- Holds the left end of a furniture handle's bar and carries it back to a foot on the panel.
- Datum: the fixing screw's axis at the panel's face; right is towards the bar's middle.
- Bar: a tube, 10 outside and 7 inside. It starts 39 to the right and 30 below, with its axis 28 out from the panel.
- Foot: a flat round seat, 9.7 in diameter, 12 out from the panel.
- Screw: M4, from behind, reaching 8 to 11 beyond that seat.
- Fingers need at least 20 between the handle and the panel.
- Load: 75 N outwards, half of a hard tug of 150 N on the bar.
- Handled daily indoors; dark metal finish.
- Four to a dresser, 12,000 a year.

A stepped arm, a post, a thread and a plug for the tube in one piece, 12,000 times a year, call for zinc die casting. The die parts through the bar's axis, with the post pointing down.

The arm is 10 in diameter to match the tube. It runs 31 right, 30 down and 8 on to the tube's mouth, leaving 23 for fingers. Solid, it would cool slowly and go porous, so a 4 mm groove cores it from behind to 1.5 past the axis. That leaves walls of roughly 3.3 mm.

A spigot, 6.7 × 12, is glued into the tube. If the post can tilt freely, its root carries 75 × 39 / 29.5 = 99 MPa, well under zinc's yield.

The post is 16 long and tapped 13 deep, past the longest screw. The hole is cored on into a 16 mm collar, which would otherwise be a thick lump. A tip runs 23 beyond the post's axis. The casting is tumbled, coppered and nickel plated, then finished in black nickel under clear lacquer, as plain nickel is bright.

CAD program (FreeCAD, mm):

```python
"""Left pull end."""

import math
import FreeCAD as App
import Part
from FreeCAD import Vector

BAR_D, BAR_OUT, BAR_DROP = 10, 28, 30  # 23 of finger room
PULL_TIP, PULL_STEP, PULL_ELBOW = 23, 31, 8  # post to tip, post to step, step to the bar's end
PULL_POST_D, COLLAR_D, COLLAR_W = 9.5, 16, 5
CORE_W, CORE_UP = 4, 1.5  # groove that cores the bar out from behind, to above its axis
SPIGOT_D = 6.7
SPIGOT_L = 12
PULL_THREAD = 4
PULL_TAP_DRILL = 3.3
PULL_TAP_L = 13
PULL_DRILL_L = 18
STEM_H = 12
DRAFT = 2
POST_L = BAR_OUT - STEM_H

X, Z = Vector(1, 0, 0), Vector(0, 0, 1)


def rounded_face(corners):
    """Face in the XY plane, from corners given as (x, y, fillet radius), the first one sharp."""
    points = [Vector(x, y, 0) for x, y, radius in corners]
    edges, last = [], points[0]
    for i in range(1, len(points)):
        point, radius = points[i], corners[i][2]
        back = (points[i - 1] - point).normalize()
        ahead = (points[(i + 1) % len(points)] - point).normalize()
        angle = back.getAngle(ahead) / 2
        setback = radius / math.tan(angle)
        start, end = point + back * setback, point + ahead * setback
        edges.append(Part.makeLine(last, start))
        if radius:
            middle = point + (back + ahead).normalize() * (radius / math.sin(angle) - radius)
            edges.append(Part.Arc(start, middle, end).toShape())
        last = end
    edges.append(Part.makeLine(last, points[0]))
    return Part.Face(Part.Wire(edges))


def drafted_groove(start, walls):
    """Groove from the back of the bar up to CORE_UP, narrowing upwards.

    Its outline runs counter-clockwise and sets off along +x. Each wall is
    (end of the straight, pivot of the turn after it, angle of that turn).
    """
    bottom = -BAR_D / 2
    depth = CORE_UP - bottom
    lean = depth * math.tan(math.radians(1.5 * DRAFT))
    foot = Vector(start[0], start[1], bottom)
    rib = Part.makeLine(foot, foot + Vector(0, lean, depth))
    faces = []
    for end, pivot, turn in walls:
        run = Vector(end[0], end[1], bottom) - rib.Vertexes[0].Point
        faces.append(rib.extrude(run))
        rib = rib.translated(run)
        centre = Vector(pivot[0], pivot[1], bottom)
        faces.append(rib.revolve(centre, Z, turn))
        rib = rib.rotated(centre, Z, turn)

    # floor and ceiling
    sides = [edge for face in faces for edge in face.Edges if not edge.Degenerated]
    for z in (bottom, CORE_UP):
        rim = [e for e in sides if all(abs(v.Z - z) < 1e-6 for v in e.Vertexes)]
        faces.append(Part.Face(Part.Wire(rim)))

    skin = Part.makeCompound(faces)
    skin.sewShape()
    return Part.makeSolid(skin)


def left_pull_end_casting():
    """Parted at z = 0, through the bar's axis; the post points down."""
    r, bar_end = BAR_D / 2, PULL_STEP + PULL_ELBOW
    path = Part.makePolygon([
        Vector(0, 0, 0),
        Vector(PULL_STEP, 0, 0),
        Vector(PULL_STEP, -BAR_DROP, 0),
        Vector(bar_end, -BAR_DROP, 0),
    ])
    section = Part.Wire(Part.makeCircle(r, Vector(0, 0, 0), X))
    bar = path.makePipeShell([section], True, False, 1)  # solid, not Frenet, mitred corners

    # the tip and the collar
    slope = math.tan(math.radians(2 * DRAFT))
    root = COLLAR_W / 2 - r * slope
    crest = COLLAR_W / 2 - COLLAR_D / 2 * slope
    profile = rounded_face([
        (0 - PULL_TIP, 0, 0),
        (r, 0, 0),
        (r, r, 0),
        (root, r, 0.5),
        (crest, COLLAR_D / 2, 1.5),
        (-crest, COLLAR_D / 2, 1.5),
        (-root, r, 0.5),
        (0.3 - PULL_TIP, r, 0.8),
    ])
    head = profile.revolve(Vector(0, 0, 0), X, 360)

    taper = math.tan(math.radians(DRAFT / 2))
    post = Part.makeCone(
        PULL_POST_D / 2, PULL_POST_D / 2 - POST_L * taper, POST_L, Vector(0, 0, 0), -Z
    )

    spigot = Part.Face(Part.makePolygon([
        Vector(0, 0, 0),
        Vector(SPIGOT_L, 0, 0),
        Vector(SPIGOT_L, SPIGOT_D / 2 - 1.2, 0),
        Vector(SPIGOT_L - 1.2, SPIGOT_D / 2, 0),
        Vector(0, SPIGOT_D / 2, 0),
        Vector(0, 0, 0),
    ])).revolve(Vector(0, 0, 0), X, 360)
    spigot.translate(Vector(bar_end, -BAR_DROP, 0))

    clear = (PULL_POST_D + CORE_W) / 2 + 0.5
    half, groove_end = CORE_W / 2, bar_end - CORE_W
    inner = (PULL_STEP - half, -half)
    outer = (PULL_STEP + half, -BAR_DROP + half)
    bar_groove = drafted_groove((clear, -half), [
        (inner, inner, -90),
        ((PULL_STEP - half, -BAR_DROP), (PULL_STEP, -BAR_DROP), 90),
        ((groove_end, -BAR_DROP - half), (groove_end, -BAR_DROP), 180),
        (outer, outer, -90),
        ((PULL_STEP + half, 0), (PULL_STEP, 0), 90),
        ((clear, half), (clear, 0), 180),
    ])
    tip_groove = drafted_groove((r - PULL_TIP, -half), [
        ((-clear, -half), (-clear, 0), 180),
        ((r - PULL_TIP, half), (r - PULL_TIP, 0), 180),
    ])
    # cored into the collar, which would else be porous
    core_r, core_l = PULL_TAP_DRILL / 2 - 0.1, POST_L + CORE_UP
    tap_core = Part.makeCone(core_r, core_r - core_l * taper, core_l, Vector(0, 0, -POST_L))

    casting = bar.fuse(head).removeSplitter().fuse(post).fuse(spigot).removeSplitter()
    casting = casting.cut(bar_groove).cut(tip_groove).cut(tap_core).removeSplitter()
    ceiling_edges = [
        e for e in casting.Edges if all(abs(v.Z - CORE_UP) < 1e-4 for v in e.Vertexes)
    ]
    return casting.makeFillet(0.6, ceiling_edges)


drill = Part.makeCylinder(PULL_TAP_DRILL / 2, PULL_DRILL_L, Vector(0, 0, -POST_L))
thread = Part.makeCylinder(PULL_THREAD / 2, PULL_TAP_L, Vector(0, 0, -POST_L))

result = left_pull_end_casting().cut(drill).cut(thread)
Part.show(result)
```
